Each leg of a small drone is a tube in which a sprung plunger slides, with a foot at its lower end. Design the plunger. Heights are from its lower end, with the leg fully out.

- Tube: laminate, 10 mm bore, lower end at 16.8 mm.
- Travel: 15 mm upward. A rubber bumper outside this part ends it.
- A 2 mm pin crosses the tube with its centre at 54 mm, and must stop the plunger from falling out.
- A coil spring, 9 mm across, presses down on the top at 62 mm with 12 to 57 N.
- A rubber ring, 7.5 mm bore and 1.5 mm cord, is to rub in the tube and damp the rebound with about 8 N.
- The foot is held by an M3 screw that comes up 7 mm from below.
- Sideways load: 27 N, 8 mm below the lower end.
- Dry, dusty halls; no regular greasing. 80 a year.

Acetal slides well on laminate with little care, and it turns and threads cleanly, so the plunger is turned from rod and then slotted.

At 9.7 mm it has 0.15 mm of play all round. With the leg out, 45 mm of its 62 mm length is still in the tube. The sideways load bends it most at the tube's end: 27 N x 24.8 mm = 0.67 N m, which is 7.5 MPa in the solid section.

The pin runs in a slot 2.5 mm wide and 18 mm long. Its upper end rests on the pin when the leg is out. Going in, the pin uses 17 mm of it, so 1 mm stays free and the bumper takes the blow, not the pin.

The ring's groove is 7.55 mm across and 2 mm wide, near the top, where it never leaves the tube. It leaves 1.22 mm for a 1.5 mm cord, an 18% squeeze. The foot's thread is 8.5 mm deep and ends well below the slot.

The model, in CadQuery:

```python
"""Leg plunger."""

import cadquery as cq

PITCH = {2.5: 0.45, 3: 0.5}
MOUNT_BOTTOM = -15
LEAD_IN = 0.3
LEG_L = 165
LEG_BORE = 10
STROKE = 15
LEG_FLANGE_T = 3
LEG_TOP = MOUNT_BOTTOM - LEG_FLANGE_T
FIN = [(LEG_TOP, 15.5, 12, 15), (-60, 12.7, 9.4, 12.5), (-107, 9.8, 6, 9)]  # z, x, depth, width
FIN_RING_H = 8
PIN_D = 2
PIN_Z = FIN[-1][0] + FIN_RING_H / 2
PAD_T = 3
CUP_FLOOR = 5
CUP_Z = PAD_T - LEG_L
PLUNGER_Z = CUP_Z + CUP_FLOOR
RING_GROOVE_D, RING_GROOVE_W, RING_GROOVE_Z = 7.55, 2, 59
PLUNGER_D, PLUNGER_L, PLUNGER_THREAD, PLUNGER_PILOT = 9.7, 62, 8.5, 11
SLOT_W, SLOT_L = 2.5, STROKE + PIN_D + 1
SLOT_Z = PIN_Z + PIN_D / 2 - SLOT_L / 2 - PLUNGER_Z


def bore(part, d, depth):
    """A flat-bottomed hole into the bottom face."""
    return part.faces("<Z").workplane(origin=(0, 0, 0)).hole(d, depth)


def tapped(part, d, thread, pilot):
    return bore(bore(part, d, thread), d - PITCH[d], pilot)


def ring(outer, inner, height):
    return cq.Workplane("XY").circle(outer / 2).circle(inner / 2).extrude(height)


slot = (
    cq.Workplane("XZ")
    .center(0, SLOT_Z)
    .slot2D(SLOT_L, SLOT_W, 90)
    .extrude(PLUNGER_D, both=True)
)
groove = ring(LEG_BORE, RING_GROOVE_D, RING_GROOVE_W).translate(
    (0, 0, RING_GROOVE_Z - RING_GROOVE_W / 2)
)

part = (
    cq.Workplane("XY")
    .circle(PLUNGER_D / 2)
    .extrude(PLUNGER_L)
    .edges("%CIRCLE")
    .chamfer(LEAD_IN)
    .cut(slot)
    .cut(groove)
)

result = tapped(part, 3, PLUNGER_THREAD, PLUNGER_PILOT)
```
